At the back of a worn lifting frame, two horizontal tubes from the hips meet an upright spine tube, and this part joins them. All axes cross at one point, the datum. The hip tubes are 20 mm across and lie on one line to left and right; the spine tube is 30 mm across and rises from the middle. A 2 mm plate behind the wearer's belt is fixed here too: its rear face lies 17.5 mm in front of the axes, with 5.5 mm holes 27 mm to each side at datum height and one 24 mm above. Loads held at arm's length bend the spine forward with 170 N m, which must pass into the two hip tubes. The workshop can't weld aluminium. Sixty are needed a year.

The joint has to turn spine bending into twist in the hip tubes without a weld, so I mill one block of 6061-T6 with three bonding sockets. The hip sockets are 20.1 mm across and 36 deep. Each tube takes 85 N m of twist over π × 20 × 36 = 2,260 mm² of adhesive, which is 3.8 MPa.

The spine socket is 30.1 mm across and 40 deep, to give the bending a long grip. Its cross hole sits 30 mm down from the mouth, where the tube is hardly bent any more.

The stem is a 35 mm square with rounded corners, so its front face meets the plate directly. The arms are only 25 mm square and need 5 mm spacers there. The three 5.2 mm holes line up with the plate's, so the same M5 screws hold the plate and secure the tubes.

The model, in CadQuery:

```python
"""Pelvic tee."""

import cadquery as cq

LEAD = 0.4  # lead-in chamfers
GLUE = 0.1  # play of a tube in its bonded socket
TUBE = 20
INDEX_HOLE = 5.2
TEE_ARM, TEE_H, TEE_STEM, TEE_FLOOR, STEM_FOOT, STEM_FLOOR = 40, 25, 54, 4, 6, 14
TEE_BOLTS = ((-27, 0), (27, 0), (0, 24))  # the last lies 30 deep in the socket, where the tube is hardly bent
SPINE_D = 30
PELVIC_T = SPINE_D + 5


def seat(body, face, d, depth):
    """A flat-bottomed socket with its lead-in."""
    body = body.faces(face).workplane(origin=(0, 0, 0)).circle(d / 2).cutBlind(-depth)
    rim = body.faces(face).edges("%CIRCLE").edges(cq.selectors.RadiusNthSelector(-1))
    return rim.chamfer(LEAD)


thick = PELVIC_T
stem = SPINE_D

foot = cq.Workplane("XY", origin=(0, 0, STEM_FOOT))
body = (
    cq.Workplane("XY")
    .box(2 * TEE_ARM, TEE_H, TEE_H)
    .union(foot.rect(thick, thick).extrude(TEE_STEM - STEM_FOOT).edges("|Z").fillet(thick / 2 - 5))
    .union(foot.rect(thick, thick).extrude(TEE_H / 2 - STEM_FOOT))
)

for face in (">X", "<X"):
    body = seat(body, face, TUBE + GLUE, TEE_ARM - TEE_FLOOR)
body = seat(body, ">Z", stem + GLUE, TEE_STEM - STEM_FLOOR)

bolts = cq.Workplane("XZ").pushPoints(TEE_BOLTS).circle(INDEX_HOLE / 2).extrude(thick, both=True)

result = body.cut(bolts)
```
